Spare cable hangs behind a welding cart's cabinet and is taken off by hand when the robot or its button box goes to the work. Design the hook that holds it, 600 a year. It sits on the cabinet's upright back wall, a 2 mm steel sheet. A power source stands 88 mm behind that wall, and the cable has to come out through what the hook leaves free. Three long turns of cable up to 9 mm thick lie on the hook, four strands side by side at the top, weighing less than 1 kg.

Four strands of 9 mm, with a little air between them, take about 37 mm. The hook therefore has a 42 mm flat before its bend and ends 48 mm from the wall. That leaves 40 mm to the power source, enough to lift a 9 mm cable over the end and draw it out.

It is a 20 mm wide strip of 3 mm S235, laser cut and bent once. The upturned end is 30 mm high, about three cable thicknesses, so the turns don't slide off when the cart rolls. The other end is welded square to the wall and coated with it. Strength is no issue: 10 N at the tip gives 10 × 48 / 30 mm³ = 16 MPa at the wall.

The model, in CadQuery:

```python
"""Lead hook."""

import cadquery as cq

LEAD_HOOK = (42, 30, 20, 3)


def make_hook(length, height, width, t):
    return (
        cq.Workplane("YZ")
        .lineTo(-length, 0)
        .tangentArcPoint((-2 * t, 2 * t))
        .lineTo(-length - 2 * t, height)
        .lineTo(-length - t, height)
        .lineTo(-length - t, 2 * t)
        .tangentArcPoint((t, -t))
        .lineTo(0, t)
        .close()
        .extrude(width / 2, both=True)
    )


result = make_hook(*LEAD_HOOK)
```
